Four arms of a quadcopter are held between two plates; this is the top one. From its centre, with x across, y lengthwise and the nose towards −y, it must meet:

- four arms, 10 mm thick, on lines from (0, ±36) at 30° to x, each with a 10 × 10 mm tab centred 39.5 mm along its line;
- M3 spacers beside each arm, as distance along/offset away from the x axis: 47.5/±7.5, 30.5/7.5 and 33/−7.5;
- M3 posts for a raised deck at (±25, ±37);
- a separate autopilot plate, 38 mm in x by 48 mm in y, lying level with this one at the centre and never touching it;
- a small accessory at the nose, with M2 screws on a 20 mm square about (−2, −60.5).

Each motor pulls up 10 N, 205 mm along its arm's line. The plate must lift off for arm repairs. Wires rise through it and are tied to it, so it must not conduct or chafe. One per craft, 1,000 a year.

The plate locates the arm tabs and closes the body, and must lift straight off. I rout it from 2 mm phenolic laminate, which insulates the wires and costs little.

The tab slots measure 10.15 mm each way. Their corners are relieved for the cutter, so a square tab enters without filing. Sixteen 3.2 mm holes take the spacers' screws. Once these are out, the plate lifts over the autopilot plate with the deck posts still on it.

The centre window is 40 × 50 mm, which leaves 1 mm all round the autopilot plate. This plate can then be lifted past it without catching.

Four D-shaped windows pass wires. Slots across nose and tail take straps and ties. The nose has a 7 mm hole inside the accessory's four 2.2 mm holes. Inside corners are at least 1.1 mm in radius, to suit a small router bit.

Left square from the router, the plate's edges would chafe the wires. Every edge but those of the tab slots and screw holes is therefore broken by 0.4 mm on both faces, which leaves 1.2 mm of upright wall between the two breaks.

The part in CadQuery (millimetres):

```python
"""Upper plate."""

from math import cos, radians, sin
import cadquery as cq

UPPER_SHEET = 2
ARM_SHEET = 5  # set to each batch as measured: the tab slots and the root standoffs follow it
M3_CLEAR = 3.2
INSIDE_R = 1.1  # the least inside corner of a routed plate, and the reliefs at tabs and their slots
STANDOFF_D = 5
DECK_GRID = (50, 74)
ARM_ANGLE, ARM_OFFSET = 30, 36
TAB = 10
TAB_PLAY = 0.15
ROOT_TAB_U = 39.5
FLANK_V = ARM_SHEET + STANDOFF_D / 2  # the root standoffs lie against the arm's faces and hold it sideways
ROOT_SCREWS = [(47.5, FLANK_V), (47.5, -FLANK_V), (30.5, FLANK_V), (33, -FLANK_V)]  # u, v
HULL = [(0, -75.5, 5), (14, -84.5, 18), (31, -82, 10), (32, -70.5, INSIDE_R), (40, -71.5, 6), (51, -53, 12),
        (51, -17, 2), (53, -15, 2), (53, 15, 2), (51, 17, 2), (51, 29.5, 2), (46, 39, 12), (52, 49, 6), (48, 57, 20),
        (38.5, 73, 6), (23, 64, 2), (13, 70.5, 30)]
WINDOW = (40, 50)
WINDOW_R = 2
D_WINDOW, D_WINDOW_R = [(40.5, 17), (39.5, 30.5), (26.5, 31.5)], 2.5
SIDE_MOUNT_X, SIDE_SLOT, SIDE_HOLE = 38.5, (10, 14), 2.5
SLOT_W, SMALL_HOLE = 3, 2.2
TIE_HOLE = (28.5, 44)
VENT_X = -2  # the nose mount and the cross slots stand off the centre line
NOSE_Y, NOSE_BORE, NOSE_GRID = -60.5, 7, 20
STRAP_Y, STRAP_SLOT = 42, (32, 5)
TAIL_SLOTS_Y, TAIL_SLOT = (50, 56), (30, 2.5)
TAIL_SHORT_Y, TAIL_SHORT, TAIL_SHORT_PITCH = 62, 10, 18
EDGE_BREAK = 0.4  # on both faces: it spares the wires, straps and ties
QUADRANTS = [(1, 1), (-1, 1), (-1, -1), (1, -1)]
ARM_FRAMES = [cq.Location((0, j * ARM_OFFSET, 0), (0, 0, 1), j * (90 - i * (90 - ARM_ANGLE))) for i, j in QUADRANTS]


def four(x, y):
    """A point and its mirror images in both axes."""
    return [(i * x, j * y) for i, j in QUADRANTS]


def along_arm(u, v):
    """x and y of a point on the arm towards +x and +y."""
    a = radians(ARM_ANGLE)
    return u * cos(a) - v * sin(a), ARM_OFFSET + u * sin(a) + v * cos(a)


ROOT_POINTS = [p for uv in ROOT_SCREWS for p in four(*along_arm(*uv))]
DECK_POINTS = four(DECK_GRID[0] / 2, DECK_GRID[1] / 2)


def rounded(corners):
    """A polygon through (x, y, radius) corners."""
    points = [c[:2] for c in corners]
    shape = cq.Sketch().polygon(points + points[:1])
    for x, y, r in corners:
        shape = shape.reset().vertices(cq.selectors.NearestToPointSelector((x, y, 0))).fillet(r)
    return shape.reset()


def hull():
    return rounded(HULL + [(-x, y, r) for x, y, r in reversed(HULL) if x])


def tab_slot(tab):
    """The slot for an arm's tab, with its corners relieved for the cutter."""
    length, width = tab + TAB_PLAY, 2 * ARM_SHEET + TAB_PLAY
    return (
        cq.Workplane("XY")
        .rect(length, width)
        .extrude(UPPER_SHEET)
        .rarray(length - 1.3 * INSIDE_R, width - 1.3 * INSIDE_R, 2, 2)
        .circle(INSIDE_R)
        .extrude(UPPER_SHEET)
    )


def d_window(i, j):
    a, b, c = [(i * x, j * y) for x, y in D_WINDOW]
    return (
        cq.Workplane("XY")
        .moveTo(*a)
        .threePointArc(b, c)
        .close()
        .extrude(UPPER_SHEET)
        .edges("|Z")
        .fillet(D_WINDOW_R)
    )


window = (
    cq.Workplane("XY")
    .box(*WINDOW, UPPER_SHEET, centered=(True, True, False))
    .edges("|Z")
    .fillet(WINDOW_R)
)
side_slots = (
    cq.Workplane("XY")
    .polarArray(sum(SIDE_SLOT) / 2, 45, 360, 4)
    .slot2D(SIDE_SLOT[1] - SIDE_SLOT[0] + SLOT_W, SLOT_W)
    .extrude(UPPER_SHEET)
)

plate = cq.Workplane("XY").placeSketch(hull()).extrude(UPPER_SHEET).cut(window)
for i, j in QUADRANTS:
    plate = plate.cut(d_window(i, j))
for x in (SIDE_MOUNT_X, -SIDE_MOUNT_X):
    plate = plate.cut(side_slots.translate((x, 0, 0)))
plate = (
    plate
    .pushPoints(four(*TIE_HOLE))
    .circle(SMALL_HOLE / 2)
    .cutBlind(UPPER_SHEET)
    .pushPoints([(VENT_X, NOSE_Y)])
    .circle(NOSE_BORE / 2)
    .cutBlind(UPPER_SHEET)
    .pushPoints([(VENT_X, STRAP_Y), (VENT_X, -STRAP_Y)])
    .slot2D(*STRAP_SLOT)
    .cutBlind(UPPER_SHEET)
    .pushPoints([(VENT_X, y) for y in TAIL_SLOTS_Y])
    .slot2D(*TAIL_SLOT)
    .cutBlind(UPPER_SHEET)
    .pushPoints([(-TAIL_SHORT_PITCH / 2, TAIL_SHORT_Y), (TAIL_SHORT_PITCH / 2, TAIL_SHORT_Y)])
    .slot2D(TAIL_SHORT, TAIL_SLOT[1])
    .cutBlind(UPPER_SHEET)
    .faces("<Z or >Z")
    .edges()
    .chamfer(EDGE_BREAK)
)

# The tab slots and the screw holes: cut after the chamfer, so that these edges stay square
slot = tab_slot(TAB).val()
for frame in ARM_FRAMES:
    plate = plate.cut(slot.moved(frame * cq.Location((ROOT_TAB_U, 0, 0))))
plate = (
    plate
    .pushPoints(ROOT_POINTS + DECK_POINTS)
    .circle(M3_CLEAR / 2)
    .cutBlind(UPPER_SHEET)
    .pushPoints([(SIDE_MOUNT_X, 0), (-SIDE_MOUNT_X, 0)])
    .circle(SIDE_HOLE / 2)
    .cutBlind(UPPER_SHEET)
    .center(VENT_X, NOSE_Y)
    .rarray(NOSE_GRID, NOSE_GRID, 2, 2)
    .circle(SMALL_HOLE / 2)
    .cutBlind(UPPER_SHEET)
)

result = plate
```
